- Closes a centrifuge's front opening, and must hold back a thrown bucket: about 300 J.
- Datum: x right from the centre plane, y back from the front face, z up from the bench, door shut.
- Opening: x ±83, z 86.6 to 155.6. The door rises 73 to clear it.
- Guides: acetal grooves, 5.4 wide, y 8.8 to 14.2, out to x ±96.4, z 50 to 232.
- Fixed lips in front of the door start at x ±84.
- Lift: a 6 mm round link at x 88, z 114, from behind; 43 N. Its path may stray 0.5 sideways.
- Lock: a 6 mm pin at x -89, z 163 blocks the way up.
- With air off, one fingertip must lift the door from the front, with little weight.
- Chamber floor at z 50. Ethanol wipes.
- 200 a year.

The grooves allow only a 5 mm plate, so the steel must do the work. Taking 1,200 MPa for 450 HB wear steel, the door folds at 4 x (75.5 x 5² / 4 x 1,200) / 168 = 13.5 kN and absorbs 300 J in about 22 mm. Mild steel would bow over 100 mm and pull out of the lips. The ends reach 12 mm behind them.

The plate is laser-cut and painted; the 0.4 mm of play leaves room for the paint.

The link pulls 88 mm off centre. Two legs lengthen the guided edge from 75.5 to 105.5 mm, so the door wedges only at a friction of 105.5 / (2 x 88) = 0.6. The link sits in an 8 x 6.3 mm slot, so it can float 1 mm each way sideways.

A milled recess, 15 mm wide and 3.5 mm deep, gives a fingertip an edge to lift by. Left sharp, this edge and the door's lower edge could cut the finger, so both are broken by 0.3 mm before painting. The break runs round the whole outline, front and back. The door weighs 0.59 kg. Its top edge is 1.5 mm under the lock pin.

The model, in FreeCAD:

```python
"""Door."""

import FreeCAD as App
import Part
from FreeCAD import Vector

PLINTH = 42
PLATE = 8
FLOOR = PLINTH + PLATE
WINDOW_X = 83
DOOR_X = 96
DOOR_Y = 9
DOOR_T = 5
DOOR_Z = (83, 158.5)
RECESS_X, RECESS_W, RECESS_TOP, RECESS_DEEP = 64, 15, 102, 3.5
EDGE_BREAK = 0.3  # before painting, for the finger that lifts the door
OPENING = WINDOW_X + 1
DOOR_LEG = FLOOR + 3
RAM_Z = (97, 131)
LINK_X = 88
LINK_D = 6
LINK_Z = sum(RAM_Z) / 2


def whole(half):
    """An outline from its right half."""
    return half + [(-p[0], *p[1:]) for p in half[::-1]]


def prism(points, span):
    """An outline through (x, z) or (x, z, corner radius), extruded over a span of y."""
    corners = [Vector(p[0], span[0], p[1]) for p in points]
    face = Part.Face(Part.makePolygon(corners + corners[:1]))
    solid = face.extrude(Vector(0, span[1] - span[0], 0))
    for p in points:
        if len(p) > 2:
            middle = Vector(p[0], sum(span) / 2, p[1])
            edges = [e for e in solid.Edges if (e.CenterOfMass - middle).Length < 1e-4]
            solid = solid.makeFillet(p[2], edges)
    return solid


def slot(x, z, length, width, span):
    """A slot along x, centred on (x, z), extruded over a span of y."""
    r = width / 2
    a = length / 2 - r
    y = span[0]
    wire = Part.Wire([
        Part.LineSegment(Vector(x - a, y, z - r), Vector(x + a, y, z - r)).toShape(),
        Part.Arc(Vector(x + a, y, z - r), Vector(x + a + r, y, z), Vector(x + a, y, z + r)).toShape(),
        Part.LineSegment(Vector(x + a, y, z + r), Vector(x - a, y, z + r)).toShape(),
        Part.Arc(Vector(x - a, y, z + r), Vector(x - a - r, y, z), Vector(x - a, y, z - r)).toShape(),
    ])
    return Part.Face(wire).extrude(Vector(0, span[1] - span[0], 0))


def about(middle, size):
    return middle - size / 2, middle + size / 2


def door_plate():
    """Two legs lengthen its guidance, and the link floats in a slot."""
    plate = prism(
        whole([(OPENING, DOOR_Z[0], 2), (OPENING, DOOR_LEG, 2), (DOOR_X, DOOR_LEG, 2), (DOOR_X, DOOR_Z[1], 2)]),
        (DOOR_Y, DOOR_Y + DOOR_T),
    )
    return plate.cut(slot(LINK_X, LINK_Z, LINK_D + 2, LINK_D + 0.3, (DOOR_Y - 1, DOOR_Y + DOOR_T + 1)))


plate, (x0, x1) = door_plate(), about(RECESS_X, RECESS_W)
recess = prism(
    [(x0, DOOR_Z[0]), (x1, DOOR_Z[0]), (x1, RECESS_TOP, 7), (x0, RECESS_TOP, 7)],
    (DOOR_Y, DOOR_Y + RECESS_DEEP),
)  # finger recess

door = plate.cut(recess).removeSplitter()
faces = [f for f in door.Faces for y in (DOOR_Y, DOOR_Y + DOOR_T) if abs(f.CenterOfMass.y - y) < 1e-4]
rims = [e for f in faces for e in f.OuterWire.Edges]  # front and back, with the recess but not the link's slot
mouth = [e for e in door.Edges if abs(e.CenterOfMass.z - DOOR_Z[0]) < 1e-4 and x0 - 1e-4 < e.CenterOfMass.x < x1 + 1e-4]  # the recess's lower end

result = door.makeChamfer(EDGE_BREAK, rims + mouth)
Part.show(result)
```
